Each of a motor's twelve stator teeth needs insulation between its steel and a coil of 104 turns of 0.355 mm wire at up to 155 °C, put on from the tooth's two sides, with 240,000 halves needed a year. Heights count from the motor's axis: the tooth is 4.2 mm wide and 60 mm long, and free between its shoe at 14.9 mm and its yoke at 24.5 mm, with the next tooth 30° round and a 0.2 mm separator strip midway between their coils. Beyond both ends of the steel a hoop of 25.9 mm inner radius, 3 mm high, must find something to bear on, and at the rear end two 0.8 mm wire pins with knurled feet stand 2.2 mm to each side of the tooth's middle at 24.6 mm height, with a circuit board 9 mm behind the steel.

PPS with 40% glass stands the heat and fills thin walls, so the half is injection moulded with 0.8 mm walls. The mould parts at the seam between the halves. The coil itself binds the two together.

Two cheeks hold the turns between shoe and yoke. At each end a rounded saddle lifts the wire 3.5 mm off the steel, so it does not bend over a sharp edge. The saddle is hollow, to keep the wall even. The opening for the tooth tapers by 10° and leads the half on.

Beyond the steel the outer cheek thickens into a ledge. Its outer corner is cut to 25.9 mm radius, and there the hoop bears. The ledge ends in a 2.2 mm stand-off that sets the board at 9 mm. The ledge has a 0.8 mm hole for the pin, as wide as the wire itself. In a hole of 0.74 mm the pin would stretch the edge by 8%, and this PPS breaks below 2%, so the ledge would crack. The pin's designer is asked for a knurl of 0.85 mm on its foot, so that only the crests bite. Both ends carry hole and stand-off, so one piece serves either side of the tooth.

CAD program (CadQuery, mm):

```python
"""Bobbin half; y is the height from the motor's axis, and z runs to the rear from the middle of the steel. Two close round a tooth from its sides, and the coil binds them. The rear ledge holds a terminal; both ledges have the hole, so that one piece serves either side"""

import math
import cadquery as cq

DRAFT = 1.5
TEETH = 12
STACK_L = 60
TOOTH_W, SLOT_IN, SLOT_OUT = 4.2, 14.9, 24.5
BOBBIN_T, BOBBIN_DRAFT, BOBBIN_ROOT_R, SADDLE_H = 0.8, 0.6, 0.3, 3.5  # the saddles lift the end turns off the iron
STACK_PLAY, WINDOW_TAPER = 0.15, 10  # at each end of the stack; the taper leads the bobbin on
CHEEK_INNER_H, CHEEK_OUTER_H, STAND_OFF_D, STAND_OFF_H = 4.7, 6.8, 1.6, 2.2
LEDGE_W, LEDGE_T, LEDGE_R = 5.8, 1.8, 25.9  # the retaining ring bears on its corner, and passes the gate on its flat back
SEPARATOR_T = 0.2
SEPARATOR_PLAY = 0.02
TERMINAL_X = 2.2
TERMINAL_Y = 24.6
TERMINAL_D = 0.8  # of the wire and of its hole; only the crests of the foot's knurl, 0.85 across, bite
TERMINAL_IN = 3.2
COIL_R = 1.6
PITCH = 360 / TEETH
COIL_IN, COIL_OUT = SLOT_IN + BOBBIN_T, SLOT_OUT - BOBBIN_T
SLOT_INSET = SEPARATOR_T / 2 + SEPARATOR_PLAY


def slope(length, angle=DRAFT):
    return length * math.tan(math.radians(angle))


def slot_width(y):
    """From the middle of the tooth to the separator, at that height."""
    return slope(y, PITCH / 2) - SLOT_INSET / math.cos(math.radians(PITCH / 2))


def bobbin_cheeks():
    """The two plates between which the coil lies. Beyond the stack the outer one has a ledge for the retaining ring, and a stand-off for the board."""
    end = STACK_L / 2
    tip, ledge = end + CHEEK_OUTER_H, end + STACK_PLAY
    inner = (
        cq.Workplane("YZ")
        .center(SLOT_IN + BOBBIN_T / 2, 0)
        .rect(BOBBIN_T, STACK_L + 2 * CHEEK_INNER_H)
        .extrude(slot_width(SLOT_OUT), taper=BOBBIN_DRAFT)
    )
    outer = (
        cq.Workplane("YZ")
        .polyline([
            (COIL_OUT, -tip),
            (COIL_OUT + LEDGE_T, -tip),
            (COIL_OUT + LEDGE_T, -ledge),
            (SLOT_OUT, -ledge),
            (SLOT_OUT, ledge),
            (COIL_OUT + LEDGE_T, ledge),
            (COIL_OUT + LEDGE_T, tip),
            (COIL_OUT, tip),
        ])
        .close()
        .extrude(slot_width(SLOT_OUT), taper=BOBBIN_DRAFT)
    )
    sector = (
        cq.Workplane("XY")
        .polyline([
            (0, SLOT_IN - 1),
            *[(slot_width(y), y) for y in (SLOT_IN - 1, SLOT_OUT)],
            (LEDGE_W, LEDGE_R),
            (0, LEDGE_R + 1),
        ])
        .close()
        .extrude(tip, both=True)
        .intersect(cq.Workplane("XY").circle(LEDGE_R).extrude(tip, both=True))
    )
    cheeks = inner.union(outer).intersect(sector)
    for way in (1, -1):
        stand_off = cq.Solid.makeCone(
            STAND_OFF_D / 2,
            STAND_OFF_D / 2 - slope(STAND_OFF_H),
            STAND_OFF_H + 0.1,
            cq.Vector(0, COIL_OUT + LEDGE_T / 2, way * (tip - 0.1)),
            cq.Vector(0, 0, way),
        )
        cheeks = cheeks.union(cq.Workplane(obj=stand_off))
    half = cq.Workplane("XY").box(LEDGE_R, 3 * LEDGE_R, 2 * STACK_L, centered=(False, True, True))
    return cheeks.intersect(half)


def bobbin_room():
    """What the tooth takes, and the hollows under both saddles."""
    window = STACK_L / 2 + STACK_PLAY
    lead = window + slope(TOOTH_W, WINDOW_TAPER)
    tooth = (
        cq.Workplane("XZ", origin=(0, SLOT_IN - 1, 0))
        .polyline([
            (TOOTH_W / 2, -window),
            (TOOTH_W / 2, window),
            (-TOOTH_W / 2, lead),
            (-TOOTH_W / 2, -lead),
        ])
        .close()
        .extrude(-(LEDGE_R - SLOT_IN + 2))
    )
    hollows = (
        cq.Workplane("XY", origin=(0, COIL_IN, 0))
        .box(TOOTH_W, COIL_OUT - COIL_IN, STACK_L + 2 * (SADDLE_H - BOBBIN_T), centered=(True, False, True))
        .edges("|Y")
        .fillet(COIL_R - BOBBIN_T)
    )
    return tooth.union(hollows)


core = (
    cq.Workplane("XY", origin=(0, SLOT_IN + BOBBIN_T / 2, 0))
    .box(TOOTH_W / 2 + BOBBIN_T, COIL_OUT - SLOT_IN, STACK_L + 2 * SADDLE_H, centered=(False, False, True))
    .edges("|Y and >X")
    .fillet(COIL_R)
)

# the roots, where the core meets the cheeks
root_x, root_z = TOOTH_W / 2 + BOBBIN_T + 0.1, STACK_L / 2 + SADDLE_H + 0.1
bobbin = (
    bobbin_cheeks()
    .union(core)
    .edges("not |Y")
    .edges(cq.selectors.BoxSelector((0.1, COIL_IN - 0.2, -root_z), (root_x, COIL_OUT + 0.2, root_z)))
    .fillet(BOBBIN_ROOT_R)
    .cut(bobbin_room())
)

terminal = (
    cq.Workplane("XY", origin=(TERMINAL_X, TERMINAL_Y, STACK_L / 2 + CHEEK_OUTER_H))
    .circle(TERMINAL_D / 2)
    .extrude(-TERMINAL_IN)
)

result = bobbin.cut(terminal).cut(terminal.mirror("XY"))
```
